Cables leave the hollow joints of a robot's forearms, hands and neck through a 10 H7 hole in an aluminium hub, and bend away at once over its edge, which would cut their insulation in time. The hub is 6 to 10 mm thick; from its far side a centring spigot of the joint fills the last 2 mm of the hole. On the near face, recesses for screw heads begin 6.7 mm from the axis. The bundle is 3.2 mm thick, with a 1.1 mm camera cable beside it in the neck, and it moves with every turn of the joint. Six on each robot make 300 a year.

Lining the hole with smooth plastic is cheaper than rounding and polishing each hub, and it leaves the H7 bore as it is for centring the joint.

The sleeve is 9.8 mm outside, an easy push fit that leaves room for adhesive. It is 3.5 mm long: in the thinnest hub only 4 mm of the hole are free, so it ends half a millimetre before the spigot. A flange 12.4 mm across and 1 mm thick covers the hole's edge and stays clear of the screw recesses.

The bore of 7.6 mm passes the bundle with the camera cable beside it. The cable bends over the outer lip, so this is rounded over most of the flange's thickness, with a radius of 0.9 mm; the inner end gets 0.5 mm.

PA12 slides well and is sintered in black, unpainted, since paint would rub off on the cable. Sintering leaves a grainy surface, which would wear the insulation, so the pieces are smoothed in solvent vapour after printing. The pieces are tiny and fill gaps between larger parts in the same print.

The part in build123d (millimetres):

```python
"""Grommet 10. Lines the edge of a hub where a cable leaves it; z = 0 is the hub's face."""

from build123d import *

ADD = Mode.ADD


def outline(corners):
    """A polygon through (u, v) or (u, v, corner radius)."""
    with BuildSketch() as sketch:
        with BuildLine():
            Polyline(*[c[:2] for c in corners], close=True)
        make_face()
        for u, v, radius in [c for c in corners if len(c) == 3 and c[2]]:
            fillet(sketch.vertices().sort_by_distance((u, v, 0))[0], radius)
    return sketch.sketch


def turned(profile, plane=Plane.XY, mode=ADD):
    """Revolves (radius, height) about the plane's normal."""
    revolve(plane.location * Plane.XZ.location * outline(profile), Axis(plane.origin, plane.z_dir), mode=mode)


bore = 10

r, length = bore / 2, 3.5
with BuildPart() as grommet:
    turned([(r - 1.2, -length, 0.5), (r - 0.1, -length), (r - 0.1, 0), (r + 1.2, 0), (r + 1.2, 1), (r - 1.2, 1, 0.9)])

result = grommet.part
```
